In a hand-cranked meat grinder this rotor carries meat from hopper to knife and drives the knife. All distances run rearward from its front face.

- Knife stud: M8 × 1.25, threaded from 2 to 16 mm, 14.5 mm flange on the front face, tightened to 25 N m.
- Barrel: ribbed, 37 mm bore; meat drops in around 61 mm.
- Thrust: 800 N into a 15 × 28 × 1 mm washer, whose front face is at 84 mm.
- Bearing: 15 mm bore, from 86 to 105 mm.
- Crank hub: from 116.5 to 135.5 mm; 15 mm hole with two flats 11.5 mm apart. An M6 screw enters from its outer face, reaching 11 mm in, and must pull the hub tight.
- Turns clockwise seen from the crank; 20 N m at a jam, with 150 N sideways at 165 mm.
- At least 0.25 kg of meat a minute at 60 turns.
- Withdrawn forward for washing. 50,000 a year.

Clockwise turning, seen from behind, calls for a left-hand flight. I sand cast it in grey iron, machine the fits and tin the rest.

The flight is 35.6 mm across, 0.7 mm clear of the bore each side. Its lead closes from 25 mm at the rear to 16.5 mm at the nose, to pack the meat. The flanks slope into a 16 mm root, and the flight runs level where it crosses the parting, so the pattern leaves the sand.

A 36.6 mm collar takes the thrust and still passes out through the bore. The journal is 14.85 mm, 0.15 mm loose. Two flats 11.45 mm apart take the crank; even an 11.45 mm round would see only 68 MPa at 20 N m. The tail is 18 mm long, 1 mm short of the hub's face, so the screw clamps the hub and not the tail. Its hole stops at 14 mm and leaves the shoulders solid.

CAD program (CadQuery, mm):

```python
"""Auger."""

from math import cos, pi, radians, sin
import cadquery as cq

PLATE_T = 5
PLATE_X = -75.5
KNIFE_T = 7
STUD_M = 8
STUD_PITCH = 1.25
FLANGE_T = 2.5
NOSE_SINK_D = 9
RUN_OUT_L = 3.8
WASHER_T = 1
KNIFE_X = PLATE_X + PLATE_T
NOSE_X = KNIFE_X + KNIFE_T + FLANGE_T
THRUST_X = 24
AUGER_D, ROOT_D, COLLAR_D, COLLAR_T = 35.6, 16, 36.6, 5.5
LEADS, TURNS = (16.5, 25), 4  # at the nose and under the hopper
FLIGHT_FOOT, FLIGHT_TIP, FLANK_ANGLE = 0.9, 3.4, 16  # the foot is a share of the lead
JOURNAL_D, HUB_X = 14.85, 55.5
TAIL_FLATS, TAIL_L, TAIL_ROOT_R, TAIL_CHAMFER = 11.45, 18, 0.5, 0.8  # two flats on the journal's full diameter
NOSE_TAP, TAIL_TAP = (18, 20.5), (12, 14)  # depths of thread and hole; the tail is solid at its shoulders
COLLAR_Z, SHOULDER_Z = THRUST_X - WASHER_T - NOSE_X, HUB_X - NOSE_X
TAIL_Z = SHOULDER_Z + TAIL_L
EYE_M = 6
EYE_PITCH = 1


def flight_section(turn):
    """The left-hand flight after so many turns. Its lead opens toward the hopper; it runs level across the parting, so that the pattern draws"""
    lead = LEADS[0] + (LEADS[1] - LEADS[0]) * turn / TURNS
    z = 1 + (LEADS[0] + lead) / 2 * turn - lead * sin(4 * pi * turn) / (4 * pi)
    low, foot = ROOT_D / 2 - 0.5, FLIGHT_FOOT * lead / 2
    angle = radians(FLANK_ANGLE)
    upper, lower = [
        cq.Edge.makeTangentArc(
            cq.Vector(AUGER_D / 2, 0, side * FLIGHT_TIP / 2),
            cq.Vector(-cos(angle), 0, side * sin(angle)),
            cq.Vector(low, 0, side * foot),
        )
        for side in (1, -1)
    ]
    root = cq.Edge.makeLine(cq.Vector(low, 0, foot), cq.Vector(low, 0, -foot))
    tip = cq.Edge.makeLine(cq.Vector(AUGER_D / 2, 0, -FLIGHT_TIP / 2), cq.Vector(AUGER_D / 2, 0, FLIGHT_TIP / 2))
    section = cq.Wire.assembleEdges([upper, root, lower, tip])
    return section.moved(cq.Location((0, 0, z), (0, 0, 1), -360 * turn))


def auger_screw():
    """Flight, root and collar."""
    flight = cq.Solid.makeLoft([flight_section(k / 12) for k in range(12 * TURNS + 1)])
    root = cq.Workplane("XY").circle(ROOT_D / 2).extrude(TAIL_Z, both=True).rotate((0, 0, 0), (0, 0, 1), 45)
    length = cq.Workplane("XY").box(2 * AUGER_D, 2 * AUGER_D, COLLAR_Z - 1, centered=(True, True, False))
    rim, front = COLLAR_D / 2, COLLAR_Z - COLLAR_T
    collar = (
        cq.Workplane("YZ")
        .polyline([(0, front - COLLAR_D / 8), (rim, front), (rim, COLLAR_Z), (0, COLLAR_Z)])
        .close()
        .revolve(360, (0, 0), (0, 1))
    )
    return cq.Workplane(obj=flight).union(root).intersect(length).union(collar)


journal = (
    cq.Workplane("XY", origin=(0, 0, COLLAR_Z))
    .circle(JOURNAL_D / 2)
    .extrude(TAIL_Z - COLLAR_Z)
    .faces(">Z")
    .edges()
    .chamfer(TAIL_CHAMFER)
)
flat = (
    cq.Workplane("XY")
    .box(JOURNAL_D, 2 * JOURNAL_D, 2 * TAIL_L, centered=(False, True, False))
    .edges("|Y")
    .fillet(TAIL_ROOT_R)
    .translate((TAIL_FLATS / 2, 0, SHOULDER_Z))
)
part = auger_screw().union(journal).cut(flat).cut(flat.mirror("YZ"))

nose = cq.Plane((0, 0, 0), (1, 0, 0), (0, 0, 1))
tail = cq.Plane((0, 0, TAIL_Z), (1, 0, 0), (0, 0, -1))
for end, m, pitch, (tapped, drilled) in [(nose, STUD_M, STUD_PITCH, NOSE_TAP), (tail, EYE_M, EYE_PITCH, TAIL_TAP)]:
    part = part.cut(cq.Workplane(end).circle(m / 2).extrude(tapped))
    part = part.cut(cq.Workplane(end).circle(round(m - pitch, 1) / 2).extrude(drilled))
part = part.cut(cq.Workplane(nose).circle(NOSE_SINK_D / 2).extrude(RUN_OUT_L))

result = part
```
